This handle turns a hand's squeeze into a push on the jaw of a sheet metal seamer. The facing handle is the same piece, turned half a turn about the tool's long axis, and both share one pivot bolt.

From the pivot's axis, x runs along the grip and z toward the palm:

- Pivot bolt: 7.9 mm shank, 19.8 mm from head to shoulder.
- Link pin: 6.35 mm with a flat 2.7 mm from its centre, at x −9.5, z 18.2. The handle must stop it turning; the flat faces forward, 4.9° toward +z.
- Jaw tail on that pin: 11 mm wide, 6.2 mm end radius.
- Opening spring round the pivot: its sleeve is 11.1 mm long. A foot of 1.6 mm wire bears on bare metal, wire centre at x 24, z 21.1.
- A soft cover is moulded on from x 26 back and must not pull off.

A 400 N squeeze at x 112 puts 4.0 kN on the link pin and 4.4 kN on the pivot. The end must stay within x 140. Outdoor use; 40,000 a year.

The jaw tail wants support on both sides and the spring wants a floor, which points to a channel open toward the other handle. It is blanked from 2 mm C45 strip, pressed, pierced in line after forming, hardened and chromed.

- **Width:** 11.4 mm inside, 0.4 mm more than the tail.
- **Nesting:** one ear steps out by 2.1 mm, a wall plus 0.1 mm. Two equal handles then measure 19.6 mm over their ears, inside the bolt's 19.8 mm.
- **Depth:** about 16 mm at the waist, x 23. Bending there is 400 × 89 = 35.6 N·m, which gives 35,600 × 9.3 / 1,940 ≈ 170 MPa.
- **Link holes:** D-shaped, to key the pin. Bearing is 4,000 / (2 × 2 × 6.35) ≈ 160 MPa.
- **Back:** bent 13° near the front, where the spring foot bears, and 5° down toward the end at x 135.5. Five 3 mm holes under the cover let its material through or take the mould's pins.

The part in FreeCAD (millimetres):

```python
"""Handle."""

import FreeCAD as App
import Part
from FreeCAD import Vector
from math import asin, atan2, cos, degrees, radians, sin, sqrt, tan


def polar(length, angle, start=(0, 0)):
    return (start[0] + length * cos(radians(angle)), start[1] + length * sin(radians(angle)))


def slope(angle):
    return tan(radians(angle))


MAIN_HOLE, LINK_HOLE, END_PLAY = 8, 6.5, 0.1
LINK = {"shank": LINK_HOLE - 0.15, "flats": 9, "head": 3.8, "thread": 5, "pitch": 0.8, "tail": 9, "key": 0.45}
JAW_DEPTH = 35
THROAT = 12
FRONT = -THROAT - JAW_DEPTH
FACE = 0.2  # each jaw's gripping face lies so far off the jaws' own pivot axis; shut, the jaws meet at their front edges
JAW_ARM, JAW_ARM_ANGLE = 26, 41.5
NECK_WIDTH = 11
SHEET, BEND_R, CHANNEL = 2, 4.5, NECK_WIDTH + 0.4
WALL = CHANNEL / 2 + SHEET
HANDLE_ARM, HANDLE_ARM_ANGLE = 20.5, 117.5
NOSE, NOSE_R = polar(HANDLE_ARM, HANDLE_ARM_ANGLE), 6.3
SPINE, SPINE_START, HANDLE_END = 23.8, -5.7, 135.5
KNEE, KNEE_ANGLE, KNEE_R = 22, 13, 50
DROOP, DROOP_ANGLE, DROOP_R = 117, 5, 200
RIM_FRONT, RIM_WAIST, RIM_REAR = (12, 6), (23, 7.7, 35), (126, 10.5, 22)
EAR_CENTRE, EAR_R = (0.7, 0.7), 9.7
STEP, STEP_R = SHEET + END_PLAY, 14  # one ear steps out, so that two handles nest
STEP_ANGLE, STEP_BEND = 40, 1.5 * SHEET
ANCHOR_D, ANCHORS = 3, [45 + 20 * i for i in range(5)]  # holes in the channel's back, through which the skins join


def linkage(jaw_angle):
    """With each jaw so many degrees open: each handle's angle to the axis."""
    across = polar(JAW_ARM, JAW_ARM_ANGLE - jaw_angle)[1]
    return 180 - HANDLE_ARM_ANGLE - degrees(asin(across / HANDLE_ARM))


def spine_z(x):
    """The height of the channel's back."""
    return SPINE + max(KNEE - x, 0) * slope(KNEE_ANGLE) - max(x - DROOP, 0) * slope(DROOP_ANGLE)


JAW_SHUT = degrees(atan2(-FACE, -FRONT))
HANDLE_SHUT = linkage(JAW_SHUT)


def lines(*points, y=0):
    """Straight edges through (x, z) points."""
    return Part.makePolygon([Vector(x, y, z) for x, z in points]).Edges


def arc(*points, y=0):
    """An arc through three (x, z) points."""
    return Part.Arc(*[Vector(x, y, z) for x, z in points]).toShape()


def prism(edges, half):
    """A closed side view, extruded so far to each side."""
    face = Part.Face(Part.Wire(edges))
    return face.extrude(Vector(0, 2 * half, 0)).translated(Vector(0, -half, 0))


def arch(out):
    """All that lies inside a face that runs so far outside the channel's outer face."""
    half, radius, depth = WALL + out, BEND_R + SHEET + out, 55
    start, end = -20, HANDLE_END + 10
    knee, droop = KNEE_R * slope(KNEE_ANGLE / 2), DROOP_R * slope(DROOP_ANGLE / 2)
    knee_centre = (KNEE + knee, SPINE + KNEE_R)
    droop_centre = (DROOP - droop, SPINE - DROOP_R)
    knee_arc = [polar(KNEE_R - out, -90 - a, knee_centre) for a in (KNEE_ANGLE, KNEE_ANGLE / 2, 0)]
    droop_arc = [polar(DROOP_R + out, 90 - a, droop_centre) for a in (0, DROOP_ANGLE / 2, DROOP_ANGLE)]
    front = polar(out, 90 - KNEE_ANGLE, (start, spine_z(start)))
    rear = polar(out, 90 - DROOP_ANGLE, (end, spine_z(end)))
    block = prism(
        [
            *lines(front, knee_arc[0]),
            arc(*knee_arc),
            *lines(knee_arc[2], droop_arc[0]),
            arc(*droop_arc),
            *lines(droop_arc[2], rear, (rear[0], out - depth), (front[0], out - depth), front),
        ],
        half,
    )
    bends = [e for e in block.Edges if e.BoundBox.YLength < 1 and e.BoundBox.ZMin > 0]
    return block.makeFillet(radius, bends)


def slot(r, y):
    """The outline of the stepped ear, from the pivot down."""
    return Part.Wire(
        [
            arc((-r, 0), (0, r), (r, 0), y=y),
            *lines((r, 0), (r, -12), y=y),
            arc((r, -12), (0, -12 - r), (-r, -12), y=y),
            *lines((-r, -12), (-r, 0), y=y),
        ]
    )


def channel(inset):
    """All that lies inside the handle's outer face (inset 0) or its inner face (inset SHEET), with the stepped ear."""
    base_r = STEP_R - inset * slope(STEP_ANGLE / 2)
    top_r = base_r - STEP / slope(STEP_ANGLE)
    step = Part.makeLoft([slot(base_r, WALL - inset), slot(top_r, WALL - inset + STEP)], True, True)
    form = arch(-inset).fuse(step)
    top = max(form.Faces, key=lambda face: face.CenterOfMass.y)
    form = form.makeFillet(STEP_BEND + SHEET - inset, top.Edges)
    foot = [e for face in form.Faces for wire in face.Wires if not wire.isSame(face.OuterWire) for e in wire.Edges]
    return form.makeFillet(STEP_BEND + inset, foot)


def link_hole():
    """The D-hole for a link bolt. With the tool shut its flat faces the jaws, square to the load."""
    flat = LINK["key"] - LINK_HOLE / 2
    half = sqrt((LINK_HOLE / 2) ** 2 - flat**2)
    hole = prism([arc((flat, -half), (LINK_HOLE / 2, 0), (flat, half)), *lines((flat, half), (flat, -half))], 2 * WALL)
    return hole.rotated(Vector(0, 0, 0), Vector(0, 1, 0), HANDLE_SHUT).translated(Vector(NOSE[0], 0, NOSE[1]))


def handle_outline():
    """The side view of the handle, open toward its back."""
    notch, throat = (SPINE_START, NOSE[1] + NOSE_R), polar(NOSE_R, -75, NOSE)
    tip = (HANDLE_END, spine_z(HANDLE_END) - SHEET, 3)
    ear_rear = polar(EAR_R, -14, EAR_CENTRE)
    ear_front = polar(EAR_R, 175, EAR_CENTRE)
    nose_top = (NOSE[0], notch[1])
    side = prism(
        [
            *lines(
                ear_rear,
                RIM_FRONT,
                RIM_WAIST[:2],
                RIM_REAR[:2],
                tip[:2],
                (HANDLE_END, 2 * SPINE),
                polar(15, 90 - KNEE_ANGLE, notch),
                notch,
                nose_top,
            ),
            arc(nose_top, polar(NOSE_R, 180, NOSE), throat),
            *lines(throat, ear_front),
            arc(ear_front, polar(EAR_R, -90, EAR_CENTRE), ear_rear),
        ],
        2 * WALL,
    )
    for x, z, radius in (RIM_WAIST, RIM_REAR, tip, (*RIM_FRONT, 3), (*notch, 1), (*throat, 1)):
        corner = min(side.Edges, key=lambda e: e.CenterOfMass.distanceToPoint(Vector(x, 0, z)))
        side = side.makeFillet(radius, [corner])
    return side


main_hole = Part.makeCylinder(MAIN_HOLE / 2, 4 * WALL, Vector(0, -2 * WALL, 0), Vector(0, 1, 0))
anchor_holes = [Part.makeCylinder(ANCHOR_D / 2, 2 * SPINE, Vector(x, 0, 0)) for x in ANCHORS]

handle = channel(0).cut(channel(SHEET)).common(handle_outline())
for hole in (link_hole(), main_hole, *anchor_holes):
    handle = handle.cut(hole)

result = handle
Part.show(result)
```
